In a powered walking exoskeleton, this part turns with the knee drive and carries the lower leg. Distances are from the knee axis and from plane P, the flat face of the thigh housing.
- Drive ring: 110 mm outside, far face 24 mm outboard of P, twelve M4 screws on a 102 mm circle.
- The housing, 120 mm across, reaches 7.5 mm outboard of P and must turn past freely through 105 degrees.
- Two 12 mm rods, 35 mm apart, centred 21 mm inboard of P, necked 8 mm from their ends. They are set in three positions, with the necks 70, 80 or 90 mm below the knee axis.
- A 41 x 20 mm clamp with two M5 screws, 15 mm apart, and a 26.6 x 8 x 4 mm key with one M4 screw hold them.
- A 118 mm cap with a 63.8 mm spigot closes the outside: two M3 screws on a 102 mm circle, 15 degrees off the leg's line, to one side on left legs and to the other on right ones.
- Two O-rings of 1 mm cord keep the grease in, each in a seat 0.8 mm deep: one of 90 mm bore behind the drive ring, one of 66 mm bore under the cap.
- Torque: 100 N m driven, 130 N m when the brake slips.
- 80 a year, one part for both legs.

The drive ring lies outboard of the housing and the rods lie inboard, so the bracket has to step across under full torque. I mill it from one block of 7075, with no joint in that step.

The ring sits in a 110 mm bore with a 5 mm wall round it. At 130 N m each of the twelve screws carries 130 / 0.051 / 12 = 212 N. The face beside the housing stops 8 mm outboard of P, 0.5 mm clear, and the inboard part of the neck starts 1 mm outside the housing's radius.

The rod bores are 12.1 mm wide and 63 mm deep, with about 4 mm of wall. They are drilled while the block is still square, and the sloping outer side is cut afterwards. Three M4 threads at 10 mm pitch take the key. A pocket from outside saves mass and gives the clamp screws a flat seat. Four M3 holes instead of two let one part serve both legs.

The model, in FreeCAD:

```python
"""Knee bracket. The origin is where the knee axis meets plane P; y runs down the leg and z inboard."""

import math
import FreeCAD as App
import Part
from FreeCAD import Vector

LEFT, RIGHT = 1, -1
CLEAR = {3: 3.4, 4: 4.5, 5: 5.5, 6: 6.6}
SINK = {3: 6.5, 4: 8, 5: 9.5, 6: 11}
JOINT_R = 60
WALL = 3
RING_D = 110
RING_END = -24
RING_CIRCLE = 102
BOLTS = 12
LINK_Z, LINK_END, GREASE_D, LEAD_IN = -8, -30, 64, 0.5
ORING_BORE = 66
OUTPUT_ORING_BORE = 90
ORING_ROOM = 2.4
ORING_SEAT = 0.8
CAP_SCREW_OFF = 15
FLARE_R = 50
ROD_X = 17.5
ROD_Z = 21
ROD_BORE = 12.1
ROD_END = 8
SOCKET_W = 55
SOCKET_OUT = 11
SOCKET_IN = 31
CLAMP_AT = 15
CLAMP_X = 7.5
CLAMP_W = 41
CLAMP_L = 20
KEY_HOLES, ROD_KEY_T = (35, 45, 55), 4  # from the socket's mouth
KNEE_MOUTH = 125
SLOPE_FROM = 58
SLOPE_TO = 7
BRACKET_FROM = 52


def sin(a): return math.sin(math.radians(a))


def cos(a): return math.cos(math.radians(a))


def polar(r, a): return r * cos(a), r * sin(a)


def both(*points): return [(k * x, y) for x, y in points for k in (-1, 1)]


def circle_of(d, count, start=0): return [polar(d / 2, start + 360 * k / count) for k in range(count)]


def spots(points, z, way=1):
    """Mouths of holes, and their directions into the part, on a face at z that looks up (1) or down (-1)."""
    return [(Vector(x, y, z), Vector(0, 0, -way)) for x, y in points]


def drilled(places, d, depth):
    return [Part.makeCylinder(d / 2, depth, mouth, into) for mouth, into in places]


def counterbored(places, m, depth, sunk):
    return drilled(places, CLEAR[m], depth) + drilled(places, SINK[m], sunk)


def lead_in(places, d, size):
    return [Part.makeCone(d / 2 + size, d / 2, size, mouth, into) for mouth, into in places]


def ring(inner, outer, z0, z1):
    """A disc or ring about z, by its diameters."""
    disc = Part.makeCylinder(outer / 2, z1 - z0, Vector(0, 0, z0))
    if inner:
        disc = disc.cut(Part.makeCylinder(inner / 2, z1 - z0, Vector(0, 0, z0)))
    return disc


def patch(x0, x1, y0, y1, z0, z1, r=0):
    """A block, with its upright edges rounded by r."""
    block = Part.makeBox(x1 - x0, y1 - y0, z1 - z0, Vector(x0, y0, z0))
    if r:
        block = block.makeFillet(r, [e for e in block.Edges if e.BoundBox.ZLength > (z1 - z0) / 2])
    return block


def cut_all(shape, tools):
    for tool in tools:
        shape = shape.cut(tool)
    return shape


RING_BOLTS = circle_of(RING_CIRCLE, BOLTS)
CAP_SCREWS = [p for k in (LEFT, RIGHT) for p in circle_of(RING_CIRCLE, 2, 90 + k * CAP_SCREW_OFF)]


def bracket_plan():
    """The joint's disc, flared into the tapered socket."""
    low, high = Vector(34, 40, 0), Vector(SOCKET_W / 2, KNEE_MOUTH, 0)
    along = (high - low).normalize()
    out = Vector(along.y, -along.x, 0)
    up = Vector(0, 1, 0)
    off = low.dot(out)  # from the origin to the socket's side

    # the flare touches both the disc and the socket's side
    reach = off + FLARE_R
    flare = out * reach + along * math.sqrt((JOINT_R + FLARE_R) ** 2 - reach ** 2)
    to_joint = flare * (1 / flare.Length)
    flare_points = (to_joint * JOINT_R,
                    flare - (to_joint + out).normalize() * FLARE_R,
                    flare - out * FLARE_R)

    # the rounded corner at the mouth
    r = 2
    y = KNEE_MOUTH - r
    corner = Vector((off - r - out.y * y) / out.x, y, 0)
    corner_points = (corner + out * r, corner + (out + up).normalize() * r, corner + up * r)

    def at(v, k): return Vector(k * v.x, v.y, LINK_END)

    def side(k):
        """One side of the outline, from the disc to the mouth."""
        return [
            Part.Arc(*[at(v, k) for v in flare_points]).toShape(),
            Part.LineSegment(at(flare_points[2], k), at(corner_points[0], k)).toShape(),
            Part.Arc(*[at(v, k) for v in corner_points]).toShape(),
        ]

    joint = Part.Arc(at(flare_points[0], -1), Vector(0, -JOINT_R, LINK_END), at(flare_points[0], 1)).toShape()
    mouth = Part.LineSegment(at(corner_points[2], 1), at(corner_points[2], -1)).toShape()
    return Part.Face(Part.Wire([joint] + side(1) + [mouth] + side(-1)[::-1]))


def output_cup():
    """The H7 seat of the drive ring, its bolt circle, and the cap's seat."""
    tools = [ring(0, RING_D, RING_END, LINK_Z)]
    tools += lead_in(spots([(0, 0)], LINK_Z), RING_D, LEAD_IN)
    tools.append(ring(0, GREASE_D, LINK_END, RING_END))
    tools.append(ring(0, ORING_BORE + ORING_ROOM, LINK_END, LINK_END + ORING_SEAT))
    tools.append(ring(0, OUTPUT_ORING_BORE + ORING_ROOM, RING_END - ORING_SEAT, RING_END))  # seals the bolts off, and frees the flexspline's diaphragm
    tools.append(ring(74, 92, LINK_END, RING_END - 3))  # lightened
    tools += drilled(spots(RING_BOLTS, LINK_END, -1), 4, RING_END - LINK_END)
    tools += drilled(spots(CAP_SCREWS, LINK_END, -1), 3, RING_END - LINK_END)
    return tools


def rod_socket(mouth, way):
    """Two bores from the face at y = mouth, a pocket for the clamp, and one for the key that sets the length."""
    bores = [(Vector(x, mouth, ROD_Z), Vector(0, way, 0)) for x in (-ROD_X, ROD_X)]
    tools = drilled(bores, ROD_BORE, KEY_HOLES[-1] + ROD_END)
    tools += lead_in(bores, ROD_BORE, LEAD_IN)
    w, l, y = CLAMP_W + 1, CLAMP_L + 1, mouth + way * CLAMP_AT
    tools.append(patch(-w / 2, w / 2, y - l / 2, y + l / 2, ROD_Z, ROD_Z + SOCKET_IN, 4.2))
    floor = ROD_Z - ROD_KEY_T / 2
    w, l, y = 30, 33, mouth + way * KEY_HOLES[1]
    tools.append(patch(-w / 2, w / 2, y - l / 2, y + l / 2, floor, floor + SOCKET_IN, 3.2))
    tools += drilled(spots([(0, mouth + way * y) for y in KEY_HOLES], floor), 4, floor - SOCKET_OUT)
    tools += counterbored(spots(both((CLAMP_X, mouth + way * CLAMP_AT)), SOCKET_OUT, -1), 5, ROD_Z - SOCKET_OUT, 5)
    return tools


bracket = bracket_plan().extrude(Vector(0, 0, SOCKET_IN - LINK_END))

# room for the thigh frame
room = Part.makeCylinder(JOINT_R + 1, JOINT_R, Vector(0, 0, LINK_Z))
room = room.fuse(patch(-70, 70, -70, BRACKET_FROM, LINK_Z, LINK_Z + JOINT_R)).removeSplitter()
bracket = bracket.cut(room)

slope = Part.Face(Part.makePolygon([
    Vector(-JOINT_R, SLOPE_FROM, LINK_END),
    Vector(-JOINT_R, KNEE_MOUTH, LINK_END),
    Vector(-JOINT_R, KNEE_MOUTH, SLOPE_TO),
    Vector(-JOINT_R, SLOPE_FROM, LINK_END),
]))
bracket = bracket.cut(slope.extrude(Vector(2 * JOINT_R, 0, 0)))

bracket = bracket.cut(patch(-24, 24, 65, KNEE_MOUTH - WALL, LINK_END, SOCKET_OUT, 6.5))
bracket = cut_all(bracket, output_cup())
bracket = cut_all(bracket, rod_socket(KNEE_MOUTH, -1))

result = bracket.removeSplitter()
Part.show(result)
```
